Job: seal the turning seam of a robot joint against chips and coolant mist, and cover its screws. Heights are from the plane of those screws.

- It sits on a fixed nose, Ø110.8, which ends at 6 mm with a 0.5 mm chamfer. Countersinks reach 3.85 mm either way. Between them are four holes, 2.5 mm wide and 1.5 mm deep, 90° apart at height 0.
- The housing opposite turns at up to 25 rpm. Its machined mouth is at 3.9 mm, from 57 to 60 mm radius, with a Ø114 bore behind.
- A second ring fills the seam below -1.3 mm.
- It may stand 1 mm proud of the Ø120 skin, and is fitted over that skin.
- Grease is allowed on the mouth. Two joints per arm: 4,000 a year.

A lip that runs on the flat mouth suits this seam, because it bears some axial error and turns with little drag. The ring is compression moulded in NBR; the lip strips out of its cavity.

Free, the lip's tip stands at 4.5 mm, so the mouth bends it back by 0.6 mm. Fitted, it lands about 1.1 mm inside the skin, on the 3 mm wide face. A shroud outside it ends 0.5 mm short of the mouth and keeps chips off.

A sleeve 1.2 mm thick reaches to 5.4 mm and seals on the nose beyond the countersinks. It clears the turning Ø114 bore by about 0.4 mm.

The bore is Ø108.6, stretched by 2% on the nose. Four studs, Ø2.55 and 1.2 mm long, press into the holes and take the lip's drag, so the ring can't creep round.

The model, in build123d:

```python
"""Large grey ring. The V-ring of a turning seam: behind a shroud its greased lip bends back on the housing's mouth, its sleeve seals on the nose beyond the screws, and its studs take the lip's drag."""

import math
from types import SimpleNamespace as Sizes
from build123d import *

SEAM, NARROW_RING = 7.8, 2.6  # from a nose's shoulder to the lip or mouth opposite: a white keeper ring and a grey seal; the keeper is the narrow one where the seam turns
RING_STRETCH = 1.1
RING_WALL = 5.2
RING_SLEEVE, RING_BODY, RING_LIP, RING_SHROUD = (1.2, 5.4), 2, 0.6, (0.7, 0.5)  # of a V-ring: its sleeve's wall and end, its body's end, how far its lip is bent back, its shroud's edge and gap
RING_STUD = (2.55, 1.2)
NOSE_STEP = 4.6  # nose below the skin
MOUTH = SEAM / 2
GEAR_FACE = 4
PLATE = 3
CUP_FLANGE = 4
CUP_FLOOR = 6
BEARING_WIDTH = 7
CAM_FROM = 8
STAR = 1.9
CLUTCH_ROOM = 2.7
CLUTCH_WASHER = 0.76
CLUTCH_FLOAT = 0.4
MOTOR_RING, JOINT_RING, ENCODER_GAP = 2, 5.5, 1.45  # widths of the encoder rings; ring to board, the 0.9 reader chip included
POST = 13
BOARD = 1.6
EYE_DROP = 3
EYE_WALL = 1.6
CAP_POST = 6
ARM_KIT = Sizes(name="Arm", tube=9, tube_bore=7.5, tube_end=8.5, bore=9.75, journal=15, shoulder=16.5, bearing=21, races=(17.1, 18.9), track=14, seal=19, seal_width=5, sleeve=10, tube_seal=13,
                cam=13, hub=10, key=(3, 8), nut=17, wave=(17.5, 0.5), flats=13, star=(17.6, 20.6), collar=23.8, ring_bore=11, ring=17.25, reader=13.5,
                post=31, board=41.5, plug=34, bridge=27.5, notch=33, lead_notch=27, lead_hole=7, bundle=5.2)


def drive(**given):
    """A joint size: the given sizes, and the levels along its axis that follow from them."""
    j = Sizes(**given)
    j.brim = GEAR_FACE + j.gear_length
    j.ledge = j.brim + PLATE + CUP_FLANGE
    j.front_bearing = j.brim + 1
    j.stack_from = j.front_bearing + BEARING_WIDTH + 4
    j.stack_to = j.stack_from + j.stack
    j.floor = j.stack_to + j.winding + 1
    j.back = j.floor + CUP_FLOOR
    j.board = j.back + POST
    j.star = j.floor + BEARING_WIDTH + CLUTCH_ROOM + CLUTCH_WASHER
    j.flats = j.star - CLUTCH_WASHER - CLUTCH_FLOAT - 0.1
    j.collar_floor = j.star - CLUTCH_FLOAT - 0.5
    j.nut = j.star + STAR + CLUTCH_WASHER
    j.motor_ring = j.board - ENCODER_GAP - MOTOR_RING
    j.joint_ring = j.board + BOARD + ENCODER_GAP
    j.tube_to = j.joint_ring + JOINT_RING
    j.eye = j.board + BOARD + j.rise + EYE_WALL
    j.bracket = j.board + BOARD + j.rise + EYE_DROP
    j.cap_seat = j.eye + CAP_POST
    j.hub_from = CAM_FROM + j.cam_width
    j.hub_to = j.hub_from + j.kit.hub
    j.track = j.hub_to + 2.5 * (j.kit.track - j.kit.cam)  # the end of the seal's lead-in
    return j


LARGE = drive(name="Large", shell="Large", r=60, cross=65, neck=73, neck_r=60, blend=(6, 1, 90), rim=40, slant=24, top=73, top_tilt=8, top_r=46, top_shift=3, bevel=42,
              size=25, ratio=120, gear=55, gear_length=34, gear_circle=51, gear_screws=(12, 4, 40), ring_from=14, spline=42.5, spline_length=13.5, pilot=33.5, flex=31.5, flex_pilot=43,
              out_circle=38.5, out_screws=(16, 4, 12), cam_width=9, brim_seal=(91.7, 1.8), pilot_seal=1.2, ledge_depth=10,
              stator=42.5, air=31.5, rotor=25.5, stack=23, winding=5.5, bare=2.2, cup=46.5, leads=36.5, clutch=(0.5, 3, 4), clutch_load=256, rise=20, kit=ARM_KIT)
RADIAL_SCREWS = {60: 24, 49: 12, 39: 8, 36: 16}  # by the radius of the coupling
UP = (Align.CENTER, Align.CENTER, Align.MIN)


def spaced(count, shift=0):
    """Angles all round, the first `shift` pitches from +x."""
    return [(k + shift) * 360 / count for k in range(count)]


def radial(r, angle, z=0):
    """A place on a round face, with its z pointing outward."""
    return Rot(0, 0, angle) * Location((r, 0, z), (0, 90, 0))


def half_pitch(r):
    return 180 / RADIAL_SCREWS[r]


def corners(outside, inside):
    """The closed outline of a turned piece. Both sides are (r, z) with z rising; a third number chamfers that corner."""
    ring, points = [*outside, *reversed(inside)], []
    for before, (r, z, *edge), after in zip(ring[-1:] + ring, ring, ring[1:] + ring[:1]):
        for other in (before, after) if edge else ():
            share = edge[0] / math.dist((r, z), other[:2])
            points.append((r + (other[0] - r) * share, z + (other[1] - z) * share))
        if not edge:
            points.append((r, z))
    return points


def section(outside, inside):
    """The half section of a turned piece, as a sketch on XZ."""
    with BuildSketch(Plane.XZ) as half:
        Polygon(*corners(outside, inside), align=None)
    return half.sketch


def stud_spots(r, below=NOSE_STEP):
    return [radial(r - below, a + half_pitch(r)) for a in spaced(4)]


def rubber_ring(r, outside, *lead):
    """A ring that is stretched onto a nose, drawn free. outside: (wall, z) from its first face to its last; lead: a chamfer at both ends of its bore."""
    inner = r - NOSE_STEP - RING_STRETCH
    with BuildPart() as ring:
        revolve(section([(inner + wall, z) for wall, z in outside], [(inner, outside[0][1], *lead), (inner, outside[-1][1], *lead)]), Axis.Z)
    return ring.part


r = LARGE.r

(wall, _), tip, shroud, edge = RING_SLEEVE, MOUTH + RING_LIP, RING_WALL - RING_SHROUD[0], MOUTH - RING_SHROUD[1]
with BuildPart() as ring:
    add(rubber_ring(r, [(RING_WALL, NARROW_RING - SEAM / 2), (RING_WALL, edge), (shroud, edge), (wall + 1.9, RING_BODY), (wall + 1, RING_BODY), (wall + 2.3, tip - 0.4), (wall + 1.6, tip),
                        (wall + 0.35, RING_BODY + 0.6), (wall, RING_BODY + 0.6), RING_SLEEVE]))
    with Locations(*stud_spots(r, NOSE_STEP + RING_STRETCH + RING_STUD[1])):
        Cylinder(RING_STUD[0] / 2, RING_STUD[1] + 1, align=UP)

result = ring.part
```
